- This fitting joins a robot's shoulder joint to the tube of its upper arm.
- Datum: the mouth of the shoulder's socket; distances run outward along the arm.
- Socket: Ø190, 22 deep, in a neck of Ø202. Twelve countersunk M6 holes point inward 11 mm behind the mouth. A slot 4 wide and 7 deep, midway between two of these holes, sets the angle.
- A TPU band, its bore 200 when free and stretched to 202 on the neck, overhangs the mouth by 2 mm.
- Arm tube: its end stands at +26, turned to Ø109.5 with a bore of 102. Four M3 threads lie at +46, 90° apart, the first 45° from the slot.
- A cable bundle of Ø11 passes through the middle.
- Load: 1,400 N m of bending or twist.
- Environment: splashes, dust, people close by.
- Quantity: 500 a year.

The piece has to step from Ø190 down to Ø110 in a short length and stay hollow. It is turned from 6061 hollow bar, which keeps plug and tube seat on one axis.

The plug is Ø189.9 with a 20 mm thick wall, room for M6 threads 12.3 deep. In bending the hardest-worked screw takes 4 × 1,400 / (12 × 0.19) = 2.5 kN. A Ø4 hole holds the pin that runs in the socket's slot. A Ø201.4 collar lies under the band.

Outside, a flange and a Ø164 step lead to a Ø120 sleeve. Its bore is 109.7, which leaves room for adhesive 0.1 mm thick over 40 mm of tube. In bending the bond sees 1.4 × 10⁶ / (π × 54.75² × 40) = 3.7 MPa. Four countersunk M3 holes take screws that hold the tube in place while the adhesive cures. They can't stand in for the bond: in twist each would take 1,400 / (4 × 0.05475) = 6.4 kN, and an M3 shears at about 3 kN. The bond has to carry the whole load. Outer edges are chamfered, as people work nearby; only the two at the band are left square, as it shields them.

The part in CadQuery (millimetres):

```python
"""Upper arm root."""

import cadquery as cq

CLEARANCE = 3.4  # M3
TAP_DRILL, PITCH = 5, 1  # M6
SUNK_HEAD = 2.24  # ISO 10642: head over thread diameter
SUNK_BELOW = 0.3  # a countersunk head lies this far under the face
PLUG_PLAY = 0.1
LEAD_IN = 0.5
SEAL_GAP = 2.5  # between a housing and the next link
BAND_T = 2
CLOCK_PIN = (4, 10)
CLOCK_PIN_Z = 4
CLOCK_PIN_IN = 6.5

# The large joint module
R, NECK, NECK_WALL, RIM = 103, 22, 6, 20
COUPLING = (12, 6, 16)
NECK_R = R - BAND_T
SOCKET_R = NECK_R - NECK_WALL

UPPER_TUBE_D, UPPER_TUBE_WALL = 110, 4
TUBE_SKIM, TUBE_PLAY = 0.5, 0.2  # turned off a tube's diameter for its seats, and their play for the bond
SLEEVE_WALL = 5
UPPER_ROOT = (8, 82, 26, 66)  # flange's top, radius and height of the step, sleeve's end; heights are from the socket's mouth
TUBE_SEAT = 40  # a tube's length in its sleeve
TUBE_SCREWS = 4
TUBE_SCREW_M = 3
OVER = 0.2


def chamfered(profile):
    """The corners of a turned section. A third number on a point is its chamfer."""
    points = []
    for before, corner, after in zip(profile[-1:] + profile[:-1], profile, profile[1:] + profile[:1]):
        if len(corner) == 2:
            points.append(corner)
        else:
            here = cq.Vector(*corner[:2])
            for other in (before, after):
                point = here + (cq.Vector(*other[:2]) - here).normalized() * corner[2]
                points.append((point.x, point.y))
    return points


def around(tool, r, count, z, start):
    """Copies of a tool round a cylinder of radius r, its +X pointing outward."""
    return (
        cq.Workplane("XY", origin=(0, 0, z))
        .polarArray(r, start, 360, count)
        .eachpoint(lambda loc: tool.val().moved(loc), useLocalCoordinates=True)
    )


flange, step_r, step, length = UPPER_ROOT
plug, tip, collar = SOCKET_R - PLUG_PLAY / 2, LEAD_IN - NECK, NECK_R - 0.3
rim, outer = R - 0.5, UPPER_TUBE_D / 2 + SLEEVE_WALL
seat, stop = (UPPER_TUBE_D - TUBE_SKIM + TUBE_PLAY) / 2, length - TUBE_SEAT
dish, bore = SOCKET_R - RIM, UPPER_TUBE_D / 2 - UPPER_TUBE_WALL

# From the hollow of the plug round its tip to the collar that lies under the band
profile = [(dish, tip, LEAD_IN), (plug, tip, LEAD_IN), (plug, 0), (collar, 0), (collar, SEAL_GAP)]
# Flange, step and sleeve, from the flange's rim to the stop in its bore
profile += [
    (rim, SEAL_GAP), (rim, flange, 1.5), (step_r, flange), (step_r, step, 3), (outer + 3, step), (outer, step + 3),
    (outer, length, 1), (seat, length, LEAD_IN), (seat, stop), (bore, stop),
]
profile += [(bore, step - 8), (dish, step - 10)]

body = cq.Workplane("XZ").polyline(chamfered(profile)).close().revolve(360, (0, 0, 0), (0, 1, 0))

# Tapped holes of the coupling
count, m, screw = COUPLING
thread = screw + SUNK_BELOW - NECK_WALL + 2
tapped = (
    cq.Workplane("YZ", origin=(OVER, 0, 0))
    .circle(m / 2)
    .extrude(-(thread + OVER))
    .faces("<X")
    .workplane(origin=(0, 0, 0))
    .circle(TAP_DRILL / 2)
    .extrude(3 * PITCH)
)
body = body.cut(around(tapped, plug, count, -NECK / 2, 180 / count))

# Countersunk holes of the tube's screws
sink_r = SUNK_HEAD * TUBE_SCREW_M / 2 + SUNK_BELOW
hole_r, depth = CLEARANCE / 2, SLEEVE_WALL + 1
sunk = (
    cq.Workplane("XY")
    .polyline([(OVER, 0), (OVER, sink_r + OVER), (hole_r - sink_r, hole_r), (-depth, hole_r), (-depth, 0)])
    .close()
    .revolve(360, (0, 0, 0), (1, 0, 0))
)
body = body.cut(around(sunk, outer, TUBE_SCREWS, length - TUBE_SEAT / 2, 180 / TUBE_SCREWS))

# Reamed hole of the clock pin
reamed = cq.Workplane("YZ", origin=(OVER, 0, 0)).circle(CLOCK_PIN[0] / 2).extrude(-(CLOCK_PIN_IN + OVER))
result = body.cut(around(reamed, plug, 1, -CLOCK_PIN_Z, 0))
```
